An optical read head travels with a stage's carriage over a steel tape scale and must resolve 0.1 µm. Design the part that hangs it from the carriage. Mm; x from the scale's centre line, y along the travel from the head's middle, z from the carriage's underside, down negative.
- Carriage: flat underside. M4 screws come down through it at x 13, y ±10, and reach 11 below it.
- Read head: 12 g, 35 long and 10 high. Its flat side stands at x 7, with M3 screws through it at y ±9, z −28.5, reaching 6 beyond that side.
- Room: the base lies at z −36 and a guide block begins at x 31. A limit magnet on the base, from x 5 to 11 and 1.5 high, comes under the part at one end of the travel.
- Motion: 10 m/s² in work; about 450 m/s² when the bare carriage hits its bumpers.
- Indoors, with clean dry air blown through.
- Quantity: 60 a year.

If the head moves against the carriage, the controller reads it as travel. The part should therefore be short and stiff, with no thin leg. The load itself is tiny: 0.012 kg × 450 m/s² = 5.4 N in a crash.

A solid block of 6061 does it, 12 mm thick, 35 mm long and 33 mm high. It is milled, with the head's face cut in the same set-up as the outline so that they are square to each other, then anodised.

The thickness comes from the M4 threads. They run down the middle of the block and have 4 mm of metal on each side. They are 13 mm deep for screws that reach in 11 mm. The drilled holes end well above the M3 threads, which go straight through the block.

The length matches the head's, so its side is backed from end to end; only its lowest 0.5 mm hangs below the block. The block ends 3 mm above the base and passes 1.5 mm above the limit magnet, and its back stays 12 mm from the guide block.

CAD program (build123d, mm):

```python
"""Head bracket. Here x = 0 is the head's flat side (x 7 in the brief) and z = 70 is the carriage's underside."""

from build123d import *

def row(n, pitch):
    """n places about zero."""
    return [(k - (n - 1) / 2) * pitch for k in range(n)]


G18 = 9.728  # pipe thread G1/8
PITCH = {3: 0.5, 4: 0.7, 5: 0.8, 6: 1, 8: 1.25, G18: 0.907}
BRACKET_TAP = 13
DECK_Z = 34
BLOCK_H = 36
SADDLE_Z = DECK_Z + BLOCK_H
SCALE_T = 0.4
RIDE = 2.1
READER_L = 35
READER_H = 10
READER_Z, READER_YS = DECK_Z + SCALE_T + RIDE + READER_H / 2, row(2, 18)
BRACKET_T = 12
BRACKET_Z = 37
BRACKET_YS = row(2, 20)
DOWN = (Align.CENTER, Align.CENTER, Align.MAX)
FROM_X = (Align.MIN, Align.CENTER, Align.MIN)


def core(m):
    """Tap drill."""
    return round(m - PITCH[m] + 0.01, 1)


def drilled(m, depth):
    """Depth of the tap drill under a blind thread."""
    return depth + 3 * PITCH[m]


def tapped(m, depth):
    """A blind thread at the current locations."""
    Cylinder(m / 2, depth, align=DOWN, mode=Mode.SUBTRACT)
    Cylinder(core(m) / 2, drilled(m, depth), align=DOWN, mode=Mode.SUBTRACT)


def facing(way, points):
    """Places whose z axis points along way."""
    return [Plane(p, z_dir=way).location for p in points]


with BuildPart() as bracket:
    with Locations((0, 0, BRACKET_Z)):
        Box(BRACKET_T, READER_L, SADDLE_Z - BRACKET_Z, align=FROM_X)
    with Locations([(BRACKET_T / 2, y, SADDLE_Z) for y in BRACKET_YS]):
        tapped(4, BRACKET_TAP)
    with Locations(facing((-1, 0, 0), [(0, y, READER_Z) for y in READER_YS])):
        Hole(1.5)

result = bracket.part
```
